Design the wheel of a compound gear that has to turn round a fixed hood. Heights are from the gear deck. The hood is 7.4 mm across up to z = 3.6, and a 4 mm boss continues on it to z = 5.6. The wheel is driven at 4:1 by a pinion of 12 teeth, module 0.3, shift +0.3, at z = 1.6 to 4.2 on an axis 9 mm away. That axis also carries a 15.4 mm wheel below z = 1.6, a 6.9 mm pinion from z = 4.4 to 8.5, and a 14.5 mm wheel above that. Ours drives a coaxial pinion of 10 teeth, module 0.4, shift +0.4, whose end is turned down to 4.4 mm over the tips and starts at z = 5.7. It passes 0.15 N m at stall, at up to 710 rpm, greased. 20,000 a year.

The teeth have to sit low, beside the hood, while the pinion they drive sits above it. The wheel therefore becomes a bell.

Its rim has 48 teeth with a shift of -0.3 and a 1.5 mm face, from z = 2.2 to 3.7, clear of the wheel below by 0.6 mm. The 8 mm bore passes the hood with 0.3 mm all round. Above the rim, the neighbouring pinion leaves 9 - 3.4 = 5.6 mm of radius. The bell takes 5.2 mm, which gives a 1.2 mm wall.

The bell is 5.6 mm high and hollow for 3.5 mm. The remaining 2.1 mm is broached to the shape of the turned-down pinion teeth, which key it.

At stall the rim sees 0.15 N m / 7.2 mm = 21 N, which suits brass C360. The bell is round throughout, so it is turned from bar and then hobbed.

The part in FreeCAD (millimetres):

```python
"""Second wheel; z = 0 on the rim's underside, 2.2 above the gear deck."""

from math import acos, cos, pi, radians, sin, tan
import FreeCAD as App
import Part
from FreeCAD import Vector

WHEEL_2 = (0.3, 48, -0.3)
PINION_2 = (0.4, 10, 0.4)
PRESSURE_ANGLE = 20
BACKLASH = 0.06


def tip_d(gear):
    module, teeth, shift = gear
    return module * (teeth + 2 + 2 * shift)


def root_d(gear):
    module, teeth, shift = gear
    return module * (teeth - 2.5 + 2 * shift)


LEAD_IN = 0.3
BREAK = 0.1
PRESS = 0.03
FLANK_PRESS = 0.01
SOCKET_SINK = 120  # the countersink that leads a pinion's stub into its wheel
FACE_2 = 1.5
STUB_2_D = 4.4
BELL_D, BELL_BORE, BELL_DEPTH, BELL_H = 10.4, 8, 3.5, 5.6  # gear 2 stands over the hood


def turned(profile):
    """The solid of a closed (diameter, z) profile."""
    points = [Vector(d / 2, 0, z) for d, z in profile]
    face = Part.Face(Part.makePolygon(points + points[:1]))
    return face.revolve(Vector(0, 0, 0), Vector(0, 0, 1), 360)


def polar(r, angle):
    return Vector(r * cos(angle), r * sin(angle), 0)


def half_tooth(gear, r, backlash=0):
    """Half the angle that an involute tooth takes up at radius r."""
    module, teeth, shift = gear
    a = radians(PRESSURE_ANGLE)
    b = acos(min(1, module * teeth / 2 * cos(a) / r))
    return (pi / 2 + 2 * shift * tan(a) - backlash / module) / teeth + tan(a) - a - tan(b) + b


def spline(points):
    curve = Part.BSplineCurve()
    curve.interpolate(points)
    return curve.toShape()


def toothed(gear, backlash=0):
    """Outline of a spur gear with round roots, one tooth on +x."""
    module, teeth, _ = gear
    root, tip = root_d(gear) / 2, tip_d(gear) / 2
    start = max(root + module / 4, module * teeth / 2 * cos(radians(PRESSURE_ANGLE)))
    radii = [start + (tip - start) * (k / 4) ** 1.5 for k in range(5)]
    halves = [half_tooth(gear, r, backlash) for r in radii]
    edges = []
    for k in range(teeth):
        mid = 2 * pi * k / teeth
        right = [polar(r, mid - h) for r, h in zip(radii, halves)]
        left = [polar(r, mid + h) for r, h in zip(radii, halves)]
        next_start = polar(start, mid + 2 * pi / teeth - halves[0])
        edges += [
            spline(right),
            Part.Arc(right[-1], polar(tip, mid), left[-1]).toShape(),
            spline(left[::-1]),
            Part.Arc(left[0], polar(root, mid + pi / teeth), next_start).toShape(),
        ]
    return Part.Face(Part.Wire(edges))


def stub_socket(pinion, stub_d):
    """Corners of the broached hole that grips a pinion's turned-down teeth on their tips and flanks."""
    inner, outer = root_d(pinion) / 2 + 0.4 * pinion[0], (stub_d - PRESS) / 2
    flank = [(r, half_tooth(pinion, r, FLANK_PRESS)) for r in (inner, (inner + outer) / 2, outer)]
    tooth = [(r, -h) for r, h in flank] + [(outer, 0)] + flank[::-1] + [(root_d(pinion) / 2 + 0.1 * pinion[0], pi / pinion[1])]
    return [polar(r, 2 * pi * k / pinion[1] + h) for k in range(pinion[1]) for r, h in tooth]


def pilot_d(pinion):
    """The drilled hole that the broach opens out for this pinion."""
    return round(root_d(pinion), 1)


def socket_mouth(pinion, stub_d, z):
    """The countersink in a wheel's upper face."""
    mouth, pilot = stub_d + BREAK, pilot_d(pinion)
    return [(mouth, z), (pilot, z - (mouth - pilot) / 2 / tan(radians(SOCKET_SINK / 2)))]


def rim(gear, face, bore):
    d = tip_d(gear)
    return [(bore, 0), (d - 2 * BREAK, 0), (d, BREAK), (d, face - BREAK), (d - 2 * BREAK, face)]


WHEEL_2_BLANK = [*rim(WHEEL_2, FACE_2, BELL_BORE), (BELL_D, FACE_2), (BELL_D, BELL_H - LEAD_IN), (BELL_D - 2 * LEAD_IN, BELL_H),
                 *socket_mouth(PINION_2, STUB_2_D, BELL_H), (pilot_d(PINION_2), BELL_DEPTH), (BELL_BORE, BELL_DEPTH)]

# the blank's seam goes into a tooth gap, so that no tooth is split
blank = turned(WHEEL_2_BLANK).rotated(Vector(0, 0, 0), Vector(0, 0, 1), 180 / WHEEL_2[1])

teeth = toothed(WHEEL_2, BACKLASH).extrude(Vector(0, 0, FACE_2))
gaps = Part.makeCylinder(tip_d(WHEEL_2), FACE_2).cut(teeth)

corners = stub_socket(PINION_2, STUB_2_D)
socket = Part.Face(Part.makePolygon(corners + corners[:1])).extrude(Vector(0, 0, BELL_H))

result = blank.cut(gaps).cut(socket)
Part.show(result)
```
